A pool cleaner must be almost weightless under water. At four places behind its end walls we need at least 3 N of net lift each, down to 4 m depth.

Take y from the robot's middle and z from the pool floor. The wall's outer face leans from y 114.0 at z 108 to y 128.2 at z 184.4. A shelf above has its underside at z 184.5 and takes the lift. Two ribs stand on the wall between z 142 and the shelf, out to y 146; the gap between them is 113.5 mm at the wall and 114 mm at their tips. The outer shell's inside comes no nearer than y 166. A roller of 96 mm diameter turns about y 156, z 48. Whatever lifts there must not rattle or soak up water. We build 30,000 robots a year, so 120,000 pieces.

Three newtons of lift needs a little over 0.3 litres. Stiff closed-cell foam takes up no water and resists the 0.4 bar at 4 m.

The section is a five-sided strip. Its back has the wall's lean, its top lies flat under the shelf at z 184.4, and its front stands at y 164.5, which leaves at least 1.5 mm to the shell. The lower front edge is bevelled from y 140 to 164.5. The roller stays 14 mm away.

That section has 3,020 mm². At 115 mm length the block displaces 0.347 litres, or 3.4 N, less the foam's small weight. The length is also 1 to 1.5 mm more than the gap between the ribs, so they pinch the block and it cannot rattle.

Because the section is constant, a bevelled strip is simply sawn to length. No mould is needed.

CAD program (CadQuery, mm):

```python
"""Trim float."""

import cadquery as cq

WALL = 2.5
FLOOR_Z, WELL_TOP, WELL_Y = 17, 197, (95, 128)  # the end wall's inner face at the floor and at the top
WELL_SLOPE = (WELL_Y[1] - WELL_Y[0]) / (WELL_TOP - FLOOR_Z - WALL)
TRIM_L = 115
TRIM_Y = (140, 164.5)
TRIM_Z = (108, 132, 184.4)


def well_y(z):
    return WELL_Y[0] + (z - FLOOR_Z - WALL) * WELL_SLOPE


def trim_section():
    """Its back lies on the tub's end wall, its top under the shelf; the bevel clears the roller."""
    (low, knee, top), (foot, nose) = TRIM_Z, TRIM_Y
    return [(round(well_y(low) + WALL + 0.05, 2), low), (foot, low), (nose, knee), (nose, top), (round(well_y(top) + WALL + 0.05, 2), top)]


result = (
    cq.Workplane("YZ")
    .workplane(offset=-TRIM_L / 2)
    .polyline(trim_section())
    .close()
    .extrude(TRIM_L)
)
```
